If a robot's control fails, its turning arm runs against this pin, which must take the drive's steady push of 1,650 N unharmed but absorb a 104 J crash by yielding, with no more than 9 kN on the aluminium base. It stands in the middle of an open bay of the base, 52 mm wide and wet at times: above the bay's floor a tooth sweeps past between 33.5 and 42.5 mm, the arm's disc turns at 42.5 mm, and a polyurethane sleeve (bore 10, outside 16, length 10 mm) has to cushion the contact. Below the floor is a slot 18 mm wide and 18 mm deep, open to the side, with two M6 screws crossing it 10 and 30 mm down; a bent pin must come out that way, and 800 are needed a year.

Yielding in a controlled way calls for a ductile steel and a plain round shank, so I use S355, 14 mm thick. The tooth meets the sleeve 37.5 mm above the floor on average. The steady push bends the shank with 1,650 × 37.5 / 269 = 230 MPa, a third below yield. In a crash the shank folds at 345 × 14³ / 6 = 158 N m (S355 bar over 16 mm thick yields at 345 MPa), a push of about 4.2 kN at first, and 104 J turn it through 0.66 rad, or 38°. But that push is the least: S355 can harden to a tensile strength of 630 MPa, and as the pin leans away, the tooth bears on it with its lower edge, 33.5 mm above the floor. The shank then pushes with 630 × 14³ / 6 / 33.5 = 8.6 kN, which the base may take. A 16 mm shank would fold by only 25°, but could push with 12.8 kN, 3.8 kN too much.

At 38° the head still stands 2 mm above the tooth's lower edge, so it holds the arm. But the sleeve then reaches 41.5 × sin 38° + 8 × cos 38° = 31.9 mm to the side, and a bay 52 mm wide has only 26 mm there. I therefore ask the base's designer to widen the bay to 66 mm, and the designer of the sheet cover on its open side to make that 67 mm wide, which is all that the base's round wall has room for. This pin may be fitted only in the wider bay.

The root is 40 mm long and square, 18 by 17.9 mm, so that it can't turn and slides out sideways once the two screws through its 6.6 mm holes are gone. The head is 10.3 mm across and stretches the sleeve by 3 %, which holds it on. The top stays 1 mm below the disc.

The pin is turned from 25 mm bar, then the square and holes are milled. Zinc plating suits the wet bay.

CAD program (build123d, mm):

```python
"""Stop pin."""

import math
from typing import NamedTuple
from build123d import *

LEAD_IN = 0.5
THREAD_PITCH = {3: 0.5, 4: 0.7, 5: 0.8, 6: 1, 8: 1.25, 10: 1.5}
CLEARANCE_HOLE = {3: 3.4, 4: 4.5, 5: 5.5, 6: 6.6, 8: 9, 10: 11}
STOP_FLOOR = 134
STOP_WALL = 11
STOP_PIN, STOP_ROOT, STOP_BLANK, STOP_DEPTH, STOP_PLAY, STOP_SCREWS_Z = 14, 18, 25, 40, 0.1, (-10, -30)  # the square is milled on the round blank
STOP_TOP, STOP_HEAD, STOP_SLEEVE = 175.5, 10.3, (10, 16, 10)  # the head stretches its sleeve by 3 %
SHEET = 1.5
DOWN = (Align.CENTER, Align.CENTER, Align.MAX)


def half_section(points):
    """The face to revolve about Z, from points (radius, z)."""
    return Face(Wire.make_polygon([(r, 0, z) for r, z in points]))


def drill(places, d, depth, above=0.0):
    with Locations(*(place * Pos(0, 0, above) for place in places)):
        Cylinder(d / 2, depth + above, align=DOWN, mode=Mode.SUBTRACT)


class Screws(NamedTuple):
    """Screws of one joint face. places: under each head, z away from the work; grip: from there to the thread; wall: tapped right through."""
    places: list
    size: int
    length: float
    grip: float
    standard: str = "ISO4762"
    wall: float = 0.0

    @property
    def mouths(self):
        return [place * Pos(0, 0, -self.grip) for place in self.places]

    @property
    def depth(self):
        return max(self.length - self.grip, self.wall + 0.2) + 2 * THREAD_PITCH[self.size]


def drill_for(screws):
    drill(screws.places, CLEARANCE_HOLE[screws.size], screws.grip)


STOP_FACE = Plane((STOP_ROOT / 2, 0, 0), x_dir=(0, 1, 0), z_dir=(1, 0, 0)).location  # the root's outer face, about the pin's seat
STOP_SCREWS = Screws([Pos(0, z, SHEET) for z in STOP_SCREWS_Z], 6, 30, SHEET + STOP_ROOT, "ISO7380", STOP_WALL)


def moved(frame, screws):
    return screws._replace(places=[frame * place for place in screws.places])


def chamfered(points):
    found = []
    for before, point, after in zip([points[-1], *points], points, [*points[1:], points[0]]):
        if len(point) == 2:
            found.append(point)
            continue
        for other in (before, after):
            share = point[2] / math.dist(point[:2], other[:2])
            found.append((point[0] + share * (other[0] - point[0]), point[1] + share * (other[1] - point[1])))
    return found


def stop_pin_section():
    """The top of its root lies on z = 0."""
    r, blank, head, top = STOP_PIN / 2, STOP_BLANK / 2, STOP_HEAD / 2, STOP_TOP - STOP_FLOOR
    return chamfered([(0, -STOP_DEPTH), (blank, -STOP_DEPTH, 1), (blank, 0), (r, 0, 0.8), (r, top - STOP_SLEEVE[2]), (head, top - STOP_SLEEVE[2]), (head, top, LEAD_IN), (0, top)])


with BuildPart() as pin:
    revolve(half_section(stop_pin_section()), Axis.Z)
    Box(STOP_ROOT, STOP_ROOT - STOP_PLAY, 4 * STOP_DEPTH, mode=Mode.INTERSECT)
    drill_for(moved(STOP_FACE, STOP_SCREWS))

result = pin.part
```
